The top cover of a field robot's computer bay also serves as a platform. From its centre, x left and y rearward, it lies on 20 mm wide rails centred on x = ±100 and y = ±230. M5 screws go through it and the rails at (±100, ±190). Clear lids share the side rails, starting at x = ±106.5. At the front, M4 screws for camera posts and a boom stay enter the rail at x = ±18, ±79 and ±95. A stop-button box, 76 x 40 inside, centres on (55, 218); its wires come from below, and its M4 screws are at (27, 190), (83, 190), (10, 230) and (100, 230). A 1 kg spray module, stowed here and taken off to spray from the robot's nose, needs M4 threads at (−12, 152) and (76, 152), and a 12 mm socket at (−45, −150). Rain falls on it. One is needed a year.

Rain and a hand striking the stop button decide this part: it should be one closed sheet, held by the rails all round. I use 3 mm 5052-H32, laser-cut flat, with no bends because the rails already stiffen its edges.

It measures 212 x 486 mm. Its sides end at x = 106, which leaves the outer 4 mm of each rail's top for the lids.

- The only large opening is 72 x 21 mm, under the stop box, where the box covers it. It ends at y = 220, where the rear rail begins. A sharp laser-cut edge could chafe the stop button's wires, and two bared wires touching the sheet would bypass the button. So both edges of the cut are rounded by 0.5 mm after lasering, and I ask the wiring's designer for a 40 mm heat-shrink sleeve on each wire, centred where it passes the sheet.
- Four M4 fixings lie away from the rails: two for the stop box and two for the spray module. They get self-clinching nuts pressed in from below, since nobody can hold a loose nut there once the bay is shut. Open nuts won't do for the spray module: while it is off, rain would drip through both holes onto the electronics. Those two are closed-end clinch nuts, which take the same 5.4 mm holes and stand about 10 mm into the bay.
- The other M4 screws pass through 4.5 mm holes into the rails.
- The socket's hole is 12.2 mm, so its sealed flange covers the edge.

The part in CadQuery (millimetres):

```python
"""Deck."""

import cadquery as cq

CLEAR = {3: 3.4, 4: 4.5, 5: 5.5, 6: 6.6, 8: 9.0}
CLINCH = {3: (4.2, 6.3, 1.5), 4: (5.4, 7.9, 2)}
SIDES = (-1, 1)
PROFILE = 20
SHEET_T = 3
PANE_T = 3
TIER_Y = 240
RAIL_X = 100
RAIL_Y = TIER_Y - PROFILE / 2
UPPER_POST_Y = 190
DECK_HALF = RAIL_X + 6  # the lids lie on the rest of the rails
MODULE_SOCKET = (-45, -150)
SOCKET_HOLE = 12.2
STOP_AT = (55, 218)
STOP_EARS = [(s * x, y) for s in SIDES for x, y in ((28, -28), (45, RAIL_Y - STOP_AT[1]))]
STOP_SCREWS = [(STOP_AT[0] + x, STOP_AT[1] + y) for x, y in STOP_EARS]
STOP_NUTS = [p for p in STOP_SCREWS if p[1] != RAIL_Y]  # the other two go into the cross rail
STOP_ROUND = 0.5  # on both edges of the opening that the stop button's wires pass
STAY_SCREW = 18
STEREO_POST_X = 87
STEREO_FEET = (STEREO_POST_X - 8, STEREO_POST_X + 8)
SPRAY_SCREWS = [(-12, 152), (76, 152)]


def plate(xs, ys, radius):
    """A sheet between two xs and two ys, with round corners."""
    return (
        cq.Workplane("XY")
        .box(xs[1] - xs[0], ys[1] - ys[0], SHEET_T, centered=False)
        .edges("|Z")
        .fillet(radius)
        .translate((xs[0], ys[0], 0))
    )


def make_deck():
    deck = (
        plate((-DECK_HALF, DECK_HALF), (-TIER_Y - PANE_T, TIER_Y + PANE_T), 2)
        .faces(">Z")
        .workplane(origin=(0, 0, 0))
        .rarray(2 * RAIL_X, 2 * UPPER_POST_Y, 2, 2)
        .hole(CLEAR[5])
        .pushPoints([(s * x, -RAIL_Y) for s in SIDES for x in (STAY_SCREW, *STEREO_FEET)] + STOP_SCREWS)
        .hole(CLEAR[4])
        .pushPoints(STOP_NUTS + SPRAY_SCREWS)  # the spray module's two nuts are closed-end, against rain
        .hole(CLINCH[4][0])
        .pushPoints([MODULE_SOCKET])
        .hole(SOCKET_HOLE)
    )
    deck = deck.cut(plate((STOP_AT[0] - 36, STOP_AT[0] + 36), (STOP_AT[1] - 19, STOP_AT[1] + 2), 5))
    rim = cq.selectors.BoxSelector(
        (STOP_AT[0] - 37, STOP_AT[1] - 20, -1),
        (STOP_AT[0] + 37, STOP_AT[1] + 3, SHEET_T + 1),
    )
    upright = cq.selectors.StringSyntaxSelector("|Z")
    return deck.edges(rim - upright).fillet(STOP_ROUND)  # all but the upright edges in the opening's corners


result = make_deck()
```
